- Upper cover of a robot's body, 360 × 540 outside. A lamp tower stands on it, and people lean on it with 300 N.
- Datum: centre of its top face; x right, y forward, z up.
- Below: a 3 mm plate lies against the top over x ±153, y −225 to 246. The lower shell's wall ends at z −130.5; keep a 1 mm seam.
- Tower axis (0,−24). Six ribs from 0°, M5 at radius 50.5 and 91.5. Six lampholders from 30°, at radius 65: 8 mm spigots, M3 screws 11 either side, tangentially. Six 8 mm rods from 30°, radius 95. Cables: within 35 of the axis.
- Screen: 185 × 105 at (0,175).
- Screws under the side edges, x ±169.5, y −195/−15/145, need a key from above.
- Front USB port: 15.2 × 8, at the seam, from z −130.4 to −122.4.
- Wiped down often. 300 a year.

The plate below carries the tower and the leaning hand, so this is a skin: 1.2 mm DC01 from one laser-cut blank. A moulded cover of this size would need a large tool.

Each side folds down in two bends of 45 degrees. This gives a 20 × 20 chamfer, and a sloping face in which the screw openings, 15 × 10, can sit over the screws at x ±169.5. The flanges stand 0.2 mm back at the corners, where the weld fills the joint and is ground flush.

The walls end at z −129.5, which makes the 1 mm seam, and a notch in the front wall clears the USB port.

The tower's holes only let things through to the plate: 5.5 mm for the rib screws, 9 for rods and spigots, 3.4 for holder screws, and one of 70 for cables. The screen's opening is 186 × 106, half a millimetre larger all round. White powder coat stands up to wiping.

The part in CadQuery (millimetres):

```python
"""Upper shell. The deck with four chamfers and walls folded down; the mitres and corners are welded and ground."""

import math
import cadquery as cq

CLEAR = {3: 3.4, 4: 4.5, 5: 5.5, 6: 6.6, 8: 9, 12: 13}  # clearance holes, ISO 273


def polar(r, angle, about=(0, 0)):
    return about[0] + r * math.cos(math.radians(angle)), about[1] + r * math.sin(math.radians(angle))


def shifted(points, by):
    return [(x + by[0], y + by[1]) for x, y in points]


HALF_W, HALF_L = 180, 270
SKIN = 1.2  # sheet of the shells, and their inside bend radius
IN_W, IN_L = HALF_W - SKIN, HALF_L - SKIN
SEAM_Z = 356
DECK_Z = 486
SEAM_GAP = 1
CHAMFER = 20
RECESS_YS = (-195, -15, 145)
RECESS_SIZE = (15, 10)
USB_NOTCH = (16, 7.5)
TOWER_AT = (0, -24)
LAMPS = 6
RIB_ANGLES = [k * 360 / LAMPS for k in range(LAMPS)]
LAMP_ANGLES = [a + 180 / LAMPS for a in RIB_ANGLES]
RIB_PORTS = (50.5, 91.5)
LAMP_R = 65
HOLDER_SPIGOT = 8
HOLDER_SCREW_Y = 11
ROD_R = 95
ROD_D = 8
RIB_SCREWS = [polar(r, a) for a in RIB_ANGLES for r in RIB_PORTS]
HOLDERS = [polar(LAMP_R, a) for a in LAMP_ANGLES]
HOLDER_SCREWS = [polar(j * HOLDER_SCREW_Y, a + 90, at) for a, at in zip(LAMP_ANGLES, HOLDERS) for j in (1, -1)]
RODS = [polar(ROD_R, a) for a in LAMP_ANGLES]
DECK_HOLE = 70
SCREEN_AT = (0, 175)
SCREEN_SIZE = (185, 105)
SCREEN_HOLE = (SCREEN_SIZE[0] + 1, SCREEN_SIZE[1] + 1)


def flange(edge, angle, t, half, leg):
    """A bend and its leg. edge lies on the sheet's inner face, x along the bend, y onward, z inward. Gives the solid and the leg's plane."""
    bend = (
        cq.Workplane(cq.Plane(edge.origin, edge.xDir, edge.yDir * -1))
        .polyline([(-half, -t), (half, -t), (half, 0), (-half, 0)])
        .close()
        .revolve(angle, (0, t), (1, t))
    )
    a = math.radians(angle)
    inward = edge.zDir * math.cos(a) - edge.yDir * math.sin(a)
    plane = cq.Plane(edge.origin + edge.zDir * t - inward * t, edge.xDir, inward)
    return bend.union(cq.Workplane(plane).polyline(leg).close().extrude(-t)), plane


setback = 2 * SKIN * math.tan(math.radians(22.5))  # from a chamfer's edge to its bend
slope = CHAMFER * math.sqrt(2) - 2 * setback
wall = DECK_Z - CHAMFER - setback - SEAM_Z - SEAM_GAP / 2
deck_w, deck_l = HALF_W - CHAMFER - setback, HALF_L - CHAMFER - setback
gap = 0.2  # the flanges stand apart at the corners, where the weld fills them

shell = cq.Workplane("XY").rect(2 * deck_w, 2 * deck_l).extrude(-SKIN)
for way, reach, half, wall_half in (
    ((1, 0), deck_w, deck_l, HALF_L),
    ((-1, 0), deck_w, deck_l, HALF_L),
    ((0, 1), deck_l, deck_w, IN_W - gap),
    ((0, -1), deck_l, deck_w, IN_W - gap),
):
    edge = cq.Plane((way[0] * reach, way[1] * reach, -SKIN), (-way[1], way[0], 0), (0, 0, -1))
    high, run = half - gap, 2
    width = lambda v: high + (SKIN + v) / math.sqrt(2)  # the mitre, on the inner face
    low = width(slope)
    chamfer, bevel = flange(
        edge, 45, SKIN, high,
        [(-high, 0), (high, 0), (width(run), run), (low, slope), (-low, slope), (-width(run), run)],
    )
    side, _ = flange(
        cq.Plane(bevel.toWorldCoords((0, slope)), bevel.xDir, bevel.zDir), 45, SKIN, low,
        [(-low, 0), (low, 0), (wall_half, SKIN), (wall_half, wall), (-wall_half, wall), (-wall_half, SKIN)],
    )
    shell = shell.union(chamfer).union(side)
    if way[0]:
        recesses = (
            cq.Workplane(bevel)
            .pushPoints([(way[0] * y, slope / 2) for y in RECESS_YS])
            .slot2D(*RECESS_SIZE, 90)
            .extrude(-SKIN)
        )
        shell = shell.cut(recesses)

foot = SEAM_Z + SEAM_GAP / 2 - DECK_Z
shell = shell.cut(
    cq.Workplane("XY", origin=(0, IN_L, foot)).box(USB_NOTCH[0], SKIN, USB_NOTCH[1], centered=(True, False, False))
)

shell = shell.cut(cq.Workplane("XY").center(*SCREEN_AT).rect(*SCREEN_HOLE).extrude(-SKIN))
for d, at in (
    (DECK_HOLE, [(0, 0)]),
    (CLEAR[5], RIB_SCREWS),
    (HOLDER_SPIGOT + 1, HOLDERS),
    (CLEAR[3], HOLDER_SCREWS),
    (CLEAR[ROD_D], RODS),
):
    shell = shell.cut(cq.Workplane("XY").pushPoints(shifted(at, TOWER_AT)).circle(d / 2).extrude(-SKIN))

result = shell
```
